Holds a tap down from beneath the sink or worktop. Origin: centre of the 31.75 mm mounting hole.
- An 11.1 mm threaded shank hangs down at x -6. A 17 mm round spacer on it pushes this part up with 900 N.
- Two waste-tube stubs, 9 mm across, hang at x 7.5, y 7.5 and -7.5. Their tubes may already be connected when this part goes on.
- Two pegs, 3 mm across, at x -6, y 12.5 and -12.5, reach 4 mm below the worktop's upper face. The thinnest sink is 1 mm.
- It works in the dark under a sink, often damp, and is handled by the fitter.
- One per tap, 50,000 a year.

The part must thread up the shank yet pass tubes that are already connected, so it is a horseshoe: a closed 11.5 mm hole for the shank and an open mouth for the tubes. The mouth clears the stubs by about 0.3 mm at its floor, which keeps as much metal as possible beside the shank.

It is 46 x 50 mm, so it bears on the deck all round the closed end and along two 12 mm arms. Taken as a simple beam across the hole, the section through the shank is 18 mm of net width and 3 mm thick. Half the load, 450 N, at about 10.2 mm gives 4.6 N m over 27 mm3, or 170 MPa. Galvanised DX51D has a tensile strength of at least 270 MPa.

On a thin sink the pegs would hold the plate off the deck, so two 4.4 mm holes let them through. The blank is stamped, with rounded corners that suit the die and the fitter's hands.

CAD program (CadQuery, mm):

```python
"""Clamp washer."""

import cadquery as cq

SHANK_X = -6
SHANK_HOLE = 11.5
PEG_HOLE = 4.4
PEGS = [(SHANK_X, 12.5), (SHANK_X, -12.5)]
CLAMP_T = 3
CLAMP_HALF = [(-25, 25, 24), (21, 25, 6), (21, 13, 3), (0.5, 13, 5)]  # corners of the horseshoe: x, y, radius
CLAMP_OUTLINE = [(x, -y, r) for x, y, r in CLAMP_HALF] + [(5, 0, 6)] + CLAMP_HALF[::-1]

part = cq.Workplane("XY").polyline([corner[:2] for corner in CLAMP_OUTLINE]).close().extrude(CLAMP_T)
for x, y, radius in CLAMP_OUTLINE:
    corner_edge = cq.selectors.NearestToPointSelector((x, y, CLAMP_T / 2))
    part = part.edges("|Z").edges(corner_edge).fillet(radius)

result = (
    part.faces(">Z")
    .workplane(origin=(0, 0, CLAMP_T))
    .pushPoints([(SHANK_X, 0)])
    .hole(SHANK_HOLE)
    .faces(">Z")
    .workplane(origin=(0, 0, CLAMP_T))
    .pushPoints(PEGS)
    .hole(PEG_HOLE)
)
```
